Body of a robot-carried pneumatic gripper. Datum: centre of the mounting face; X jaw travel, Y toward the hoses, Z toward the jaws.
- Mounting: four M4 at X ±17.5, Y ±11; two 6 mm centring sleeves.
- Two hardened steel jaws, 10 mm wide, underside at Z 18.7. Three ribs a side at Z 19.8, 23.7 and 27.6, 13.8 mm over the crests, 15° flanks. They reach X ±32.5 when open.
- Oval piston, 24.4 x 17.8 mm, underside at Z 5.6, travel 4.8 mm. Its 6.96 mm rod stands in a recess 11.6 mm wide and 4.2 mm deep.
- Base cover, 28.1 x 30 x 4.7 mm, sunk below the mounting face; four M3 at X ±7.6, Y ±12.1. A groove in it takes air at X -11, Y 8.8 and leads it under the piston.
- Two M5 air ports on the +Y face; 8 bar.
- Two 4 mm magnetic switches at X ±2.5, beside the piston.
- Rod seal: O-ring 7 x 1.5 mm.
- Cover plate over the jaws' inner ends, 17.2 x 24.6 x 1 mm, underside at Z 29.6; four M2 at X ±5.5, Y ±9.3.
- Two 5 mm inductive switches, upright at X ±23.7. They read cams under the jaws, whose 2.4 mm wide tongues reach down to Z 18.3. A bracket 16 mm wide and 4.1 mm high clamps each switch, with two M1.6 along X at Y ±4.5, Z 15.1.
- Side mounting on the -Y face, as a choice: two M3 screws through at X ±17.5, Z 14.5, with 6 mm centring sleeves.
- M5 purge port on the +Y face at X 0, Z 24.5; two M3 hose-free air ports in the mounting face at X ±17.5, Y 3.
- Label, 20 x 5.1 x 0.2 mm with round ends, sunk in the +Y face at X -16.2, Z 23.7.
- Each jaw tilts with 5.1 Nm; 10 million strokes.
- Keep it light. 3,000 a year.

The body must be light, yet be both cylinder and slideway. I mill it from 7075-T6, broach the guide through and hard-anodise it, so that the steel jaws run on a hard surface. The cylinder and rod bore are polished after coating.

The guide is cut to the jaws' ribs with 0.02 mm play on the flanks. The crests get 0.06 mm and the core 0.2 mm. The hard coat grows 0.0125 mm on each face and leaves about 0.007 mm on the flanks and 0.047 mm on the crests, so each jaw is ground to fit its coated housing and stays with it. Pushed sideways, a jaw then meets the flanks after 0.007 / tan 15° = 0.026 mm, before its crests touch, so only the flanks carry.

The cylinder is 24.6 x 18 mm. Its roof is 2 mm thick below the guide: at 8 bar, 0.8 x 18² / (2 x 2²) = 32 MPa. From the roof an 11.2 mm boss dips into the piston's recess. It holds the rod seal between two lands and stops the piston at full lift.

The switch slots open on the port face, with 1.7 mm of wall to the cylinder. A 30° lead-in at the cylinder's mouth protects the piston seal. The base has a 5 mm recess, so the cover stays below the mounting face.

The model, in build123d:

```python
"""Housing."""

from collections import namedtuple
from math import radians, tan
from build123d import *

SIDES = (-1, 1)
PITCH = {1.6: 0.35, 2: 0.4, 3: 0.5, 4: 0.7, 5: 0.8}
DRILL_POINT = 140
Thread = namedtuple("Thread", "d depth drilled mouth")
PISTON_STROKE = 4.8
LENGTH, WIDTH, HEIGHT = 65, 30, 30
FRONT = WIDTH / 2
BLOCK_LENGTH, BLOCK_HEIGHT = 42, 13
RECESS_LENGTH, RECESS_DEPTH = 28.3, 5
END_BEVEL, END_BEVEL_ANGLE, END_BLEND = 4.2, 30, 1.5
FACE_BEVEL = 2
LEAD_IN, EDGE_BREAK = 0.3, 0.2
FLOOR_Z = 18.5
JAW_WIDTH = 10
RIB_COUNT, RIB_PITCH, FIRST_RIB_Z = 3, 3.9, 19.8
RIB_HEIGHT, RIB_TIP, FLANK_ANGLE = 1.9, 0.6, 15
RIB_ZS = [FIRST_RIB_Z + k * RIB_PITCH for k in range(RIB_COUNT)]
FLANK_PLAY = 0.02
CREST_PLAY = 0.06  # the crests stay clear of the grooves' floors after the coat
CORE_RELIEF = 0.2  # the jaw's core and underside run clear
TRACK_X, TRACK_WIDTH, TRACK_DEPTH = 18, 3, 0.6
BORE_LENGTH, BORE_WIDTH, BORE_R, ROOF_Z = 24.6, 18, 7, 16.5
BORE_LEAD_IN, SEAL_LEAD_ANGLE = 0.5, 30
ROD_BORE, BOSS_D = 7, 11.2
ROD_GROOVE_D = 9.5
ROD_GROOVE_WIDTH = 2
ROD_GROOVE_Z = 14.4
MOUNT_X, MOUNT_Y = 17.5, 11
MOUNT_HOLES = [(i * MOUNT_X, j * MOUNT_Y) for i in SIDES for j in SIDES]
MOUNT_THREAD = Thread(4, 10, HEIGHT, 4)
MOUNT_HEAD_D, MOUNT_HEAD_DEPTH = 6.5, 3.3
MOUNT_SLEEVE_D = 6
MOUNT_SLEEVE_LENGTH = 5.35
MOUNT_SLEEVE_PROUD = 2.5
MOUNT_SEAT_DEPTH = MOUNT_SLEEVE_LENGTH - MOUNT_SLEEVE_PROUD
MOUNT_SLEEVES = [(-MOUNT_X, MOUNT_Y), (MOUNT_X, -MOUNT_Y)]
FOOT_LEAD_IN = 0.15
CROSS_Z, CROSS_D, CROSS_HEAD_D, CROSS_HEAD_DEPTH = 14.5, 3.3, 6, 13
PORT_X, PORT_Z = 12.2, 10
PORT_THREAD = Thread(5, 4.3, 6.3, 5.4)
PURGE_Z, PURGE_THREAD = 24.5, Thread(5, 6.5, 7.8, 5)
PASSAGE_D, PURGE_BORE = 1.5, 3.3
RISER = (-11, 8.8)  # from the air port at -X to the base cover
DIRECT_Y, DIRECT_THREAD = 3, Thread(3, 4.5, 9, 3.3)
SLANTED_PASSAGES = [  # drilled through the ports' mouths, to the rod side and to the hose-free ports
    ((PORT_X, FRONT, PORT_Z - 1.15), (PORT_X - 0.8, 3.2, ROOF_Z - 0.3)),
    *[((i * (PORT_X - 1.1), FRONT, PORT_Z + 0.4), (i * MOUNT_X, DIRECT_Y, DIRECT_THREAD.drilled - 1.2)) for i in SIDES],
]
SLOT_X, SLOT_Y, SLOT_D, SLOT_MOUTH = 2.5, 12.8, 4.2, 3.3
SLOT_END_Z, SLOT_END_D, SLOT_END_DEPTH = 20, 4.3, 4.6
LABEL_X, LABEL_Z = -16.2, 23.7
LABEL_LENGTH = 20
LABEL_WIDTH = 5.1
LABEL_GAP, LABEL_DEPTH = 0.3, 0.3
COVER_SCREW_X, COVER_SCREW_Y = 7.6, 12.1
COVER_HOLES = [(i * COVER_SCREW_X, j * COVER_SCREW_Y) for i in SIDES for j in SIDES]
COVER_THREAD = Thread(3, 4.6, 5.5, 3.2)
PILOT_HEIGHT = 0.6
PISTON_HEIGHT = 5.7
PISTON_Z = RECESS_DEPTH + PILOT_HEIGHT
DISH_DEPTH = 4.2
BOSS_Z = PISTON_Z + PISTON_STROKE + PISTON_HEIGHT - DISH_DEPTH
JAW_Z = FLOOR_Z + CORE_RELIEF
CAM_GAP = 0.1
TONGUE_HEIGHT = 0.5
SENSOR_X = 23.7
SENSOR_SEAT_D = 5.1
SENSOR_WINDOW_D, SENSOR_GAP = 4.3, 0.3  # the switch's rim stops on a shoulder, this far short of the cam's tongue
SENSOR_STOP_Z = JAW_Z + CAM_GAP - TONGUE_HEIGHT - SENSOR_GAP
BRACKET_X, BRACKET_WIDTH, BRACKET_HEIGHT, BRACKET_R, BRACKET_GAP = 25.5, 16, 4.2, 2.2, 0.1
BRACKET_Z, BRACKET_SCREW_Y = BLOCK_HEIGHT + BRACKET_HEIGHT / 2, 4.5
BRACKET_THREAD = Thread(1.6, 3.2, 3.9, 1.6)
PLATE_LENGTH, PLATE_WIDTH, PLATE_THICKNESS, PLATE_R = 17.2, 24.6, 1, 2.5
PLATE_Z, PLATE_GAP = 29.6, 0.3
PLATE_HOLES = [(i * 5.5, j * 9.3) for i in SIDES for j in SIDES]
PLATE_THREAD = Thread(2, 4.7, 5.5, 2.7)


def front_outline():
    """The housing seen on its port face."""
    half = [(RECESS_LENGTH / 2, RECESS_DEPTH), (RECESS_LENGTH / 2, 0), (BLOCK_LENGTH / 2, 0),
            (BLOCK_LENGTH / 2, BLOCK_HEIGHT), (LENGTH / 2, BLOCK_HEIGHT), (LENGTH / 2, HEIGHT)]
    return half + [(-x, z) for x, z in reversed(half)]


def plan_outline():
    """The housing seen on its jaw face."""
    x, y = LENGTH / 2 - END_BEVEL, FRONT - END_BEVEL * tan(radians(END_BEVEL_ANGLE))
    half = [(x, -FRONT, END_BLEND), (LENGTH / 2, -y, 0), (LENGTH / 2, y, 0), (x, FRONT, END_BLEND)]
    return half + [(-x, -y, r) for x, y, r in half]


def guide_outline(top, gap=0, play=0, crest_play=0):
    """The ribbed section (Y, Z) of a jaw; with gap and plays, that of its channel."""
    flank = tan(radians(FLANK_ANGLE))
    core, crest = JAW_WIDTH / 2 + gap, JAW_WIDTH / 2 + RIB_HEIGHT + crest_play
    tip = RIB_TIP / 2 + play - crest_play * flank
    root = tip + (crest - core) * flank
    ribs = [p for z in RIB_ZS for p in ((core, z - root), (crest, z - tip), (crest, z + tip), (core, z + root))]
    half = [(core, JAW_Z - gap), *ribs, (core, top)]
    return half + [(-y, z) for y, z in reversed(half)]


def slot_mouth(x):
    """The section (X, Y) of a switch slot's mouth."""
    half = [(SLOT_MOUTH / 2, SLOT_Y), (SLOT_MOUTH / 2, FRONT - EDGE_BREAK), (SLOT_MOUTH / 2 + EDGE_BREAK, FRONT)]
    return [(x + i * u, y) for i in SIDES for u, y in half[::i]]


def outline(corners, plane=Plane.XY):
    with BuildSketch() as sketch:
        Polygon(*[c[:2] for c in corners], align=None)
        for x, y, radius in (c for c in corners if len(c) > 2 and c[2]):
            fillet(sketch.vertices().sort_by_distance((x, y, 0))[0], radius)
    return plane * sketch.sketch


def oval(grow, z=0):
    """The cylinder's section, grown all round."""
    with BuildSketch() as sketch:
        RectangleRounded(BORE_LENGTH + 2 * grow, BORE_WIDTH + 2 * grow, BORE_R + grow)
    return Plane.XY.offset(z) * sketch.sketch


def turned(corners):
    with BuildPart() as part:
        revolve(outline(corners, Plane.XZ), Axis.Z)
    return part.part


def point_length(d):
    return d / 2 / tan(radians(DRILL_POINT / 2))


def drilled(d, depth):
    return turned([(0, 0), (d / 2, 0), (d / 2, depth), (0, depth + point_length(d))])


def bored(d, depth, lead_in=0):
    mouth = [(d / 2 + lead_in, 0)] if lead_in else []
    return turned([(0, 0), *mouth, (d / 2, lead_in), (d / 2, depth), (0, depth)])


def tapped(thread):
    core, lead_in = thread.d - PITCH[thread.d], (thread.mouth - thread.d) / 2
    mouth = [(thread.mouth / 2, 0)] if lead_in else []
    return turned([(0, 0), *mouth, (thread.d / 2, lead_in), (thread.d / 2, thread.depth), (core / 2, thread.depth),
                   (core / 2, thread.drilled), (0, thread.drilled + point_length(core))])


def holes(hole, along, mouths):
    """Sinks a hole into the piece being built, at each mouth."""
    with Locations(*[Plane(mouth, z_dir=along).location for mouth in mouths]):
        add(hole, mode=Mode.SUBTRACT)


UP = (0, 0, 1)
DOWN = (0, 0, -1)
BACKWARD = (0, -1, 0)
FORWARD = (0, 1, 0)
PORT_FACE = Plane.XZ.offset(-FRONT)

with BuildPart() as housing:
    extrude(outline(front_outline(), Plane.XZ), FRONT, both=True)
    chamfer(housing.edges().filter_by(Axis.X).group_by(Axis.Z)[-1], FACE_BEVEL)
    base_edges = housing.edges().filter_by_position(Axis.Z, 0, BLOCK_HEIGHT)
    chamfer(base_edges.filter_by(Axis.Y, reverse=True), EDGE_BREAK)
    extrude(outline(plan_outline()), HEIGHT, dir=UP, mode=Mode.INTERSECT)

    # Guide with a lead-in at each mouth, cam tracks and seat of the cover plate
    extrude(outline(guide_outline(HEIGHT, CORE_RELIEF, FLANK_PLAY, CREST_PLAY), Plane.YZ), LENGTH / 2, both=True, mode=Mode.SUBTRACT)
    ends = housing.edges(Select.LAST).filter_by(Plane.YZ).filter_by_position(Axis.Y, -JAW_WIDTH / 2 - RIB_HEIGHT - 1, JAW_WIDTH / 2 + RIB_HEIGHT + 1)
    chamfer(ends.filter_by_position(Axis.Z, FLOOR_Z - 1, HEIGHT - 1), LEAD_IN)
    with BuildSketch(Plane.XY.offset(FLOOR_Z)):
        with Locations(*[(i * LENGTH / 2, 0) for i in SIDES]):
            SlotCenterToCenter(LENGTH - 2 * TRACK_X, TRACK_WIDTH)
    extrude(amount=-TRACK_DEPTH, mode=Mode.SUBTRACT)
    with BuildSketch(Plane.XY.offset(PLATE_Z)):
        RectangleRounded(PLATE_LENGTH + 2 * PLATE_GAP, PLATE_WIDTH + 2 * PLATE_GAP, PLATE_R + PLATE_GAP)
    extrude(amount=PLATE_THICKNESS, mode=Mode.SUBTRACT)
    holes(tapped(PLATE_THREAD), DOWN, [(x, y, PLATE_Z) for x, y in PLATE_HOLES])

    # Oval cylinder, with the boss that guides the rod and carries its seal
    extrude(oval(0, RECESS_DEPTH), ROOF_Z - RECESS_DEPTH, mode=Mode.SUBTRACT)
    mouth = oval(BORE_LEAD_IN * tan(radians(SEAL_LEAD_ANGLE)), RECESS_DEPTH)
    extrude(mouth, 2 * BORE_LEAD_IN, taper=SEAL_LEAD_ANGLE, mode=Mode.SUBTRACT)
    with BuildSketch(Plane.XY.offset(BOSS_Z)):
        Circle(BOSS_D / 2)
    extrude(amount=ROOF_Z - BOSS_Z)
    holes(bored(ROD_BORE, FLOOR_Z - BOSS_Z, LEAD_IN), DOWN, [(0, 0, FLOOR_Z)])
    with Locations((0, 0, ROD_GROOVE_Z)):
        Cylinder(ROD_GROOVE_D / 2, ROD_GROOVE_WIDTH, mode=Mode.SUBTRACT)
    holes(tapped(COVER_THREAD), UP, [(x, y, RECESS_DEPTH) for x, y in COVER_HOLES])

    # Mounting holes
    holes(tapped(MOUNT_THREAD), UP, [(x, y, 0) for x, y in MOUNT_HOLES])
    holes(bored(MOUNT_SLEEVE_D, MOUNT_SEAT_DEPTH, FOOT_LEAD_IN), UP, [(x, y, 0) for x, y in MOUNT_SLEEVES])
    holes(bored(MOUNT_HEAD_D, MOUNT_HEAD_DEPTH), DOWN, [(x, y, HEIGHT) for x, y in MOUNT_HOLES])
    cross_holes = [(i * MOUNT_X, FRONT, CROSS_Z) for i in SIDES]
    holes(bored(CROSS_D, WIDTH), BACKWARD, cross_holes)
    holes(bored(CROSS_HEAD_D, CROSS_HEAD_DEPTH, LEAD_IN), BACKWARD, cross_holes)
    holes(bored(MOUNT_SLEEVE_D, MOUNT_SEAT_DEPTH, LEAD_IN), FORWARD, [(x, -y, z) for x, y, z in cross_holes])

    # Air
    holes(tapped(PORT_THREAD), BACKWARD, [(i * PORT_X, FRONT, PORT_Z) for i in SIDES])
    holes(tapped(DIRECT_THREAD), UP, [(i * MOUNT_X, DIRECT_Y, 0) for i in SIDES])
    holes(drilled(PASSAGE_D, PORT_Z - RECESS_DEPTH), UP, [(*RISER, RECESS_DEPTH)])
    for start, end in SLANTED_PASSAGES:
        way = Vector(end) - Vector(start)
        holes(drilled(PASSAGE_D, way.length), way, [start])
    holes(tapped(PURGE_THREAD), BACKWARD, [(0, FRONT, PURGE_Z)])
    holes(drilled(PURGE_BORE, FRONT - JAW_WIDTH / 2), BACKWARD, [(0, FRONT, PURGE_Z)])

    # Switch slots and label pocket
    holes(bored(SLOT_D, SLOT_END_Z - RECESS_DEPTH), UP, [(i * SLOT_X, SLOT_Y, RECESS_DEPTH) for i in SIDES])
    for i in SIDES:
        extrude(outline(slot_mouth(i * SLOT_X)), SLOT_END_Z, dir=UP, mode=Mode.SUBTRACT)
    holes(bored(SLOT_END_D, SLOT_END_DEPTH, EDGE_BREAK), BACKWARD, [(i * SLOT_X, FRONT, SLOT_END_Z) for i in SIDES])
    with BuildSketch(PORT_FACE):
        with Locations((LABEL_X, LABEL_Z)):
            SlotOverall(LABEL_LENGTH + 2 * LABEL_GAP, LABEL_WIDTH + 2 * LABEL_GAP)
    extrude(amount=LABEL_DEPTH, mode=Mode.SUBTRACT)
    chamfer(housing.edges(Select.LAST).group_by(Axis.Y)[-1], EDGE_BREAK)

    # Seats of the inductive switches and their brackets
    with BuildSketch(Plane.XY.offset(BLOCK_HEIGHT)):
        with Locations(*[(i * LENGTH / 2, 0) for i in SIDES]):
            RectangleRounded(LENGTH - 2 * BRACKET_X, BRACKET_WIDTH + 2 * BRACKET_GAP, BRACKET_R)
    extrude(amount=BRACKET_HEIGHT, mode=Mode.SUBTRACT)
    sensors = [(i * SENSOR_X, 0, BLOCK_HEIGHT) for i in SIDES]
    holes(bored(SENSOR_SEAT_D, SENSOR_STOP_Z - BLOCK_HEIGHT), UP, sensors)
    holes(bored(SENSOR_WINDOW_D, FLOOR_Z - BLOCK_HEIGHT), UP, sensors)
    for i in SIDES:
        holes(tapped(BRACKET_THREAD), (-i, 0, 0), [(i * BRACKET_X, j * BRACKET_SCREW_Y, BRACKET_Z) for j in SIDES])

result = housing.part
```
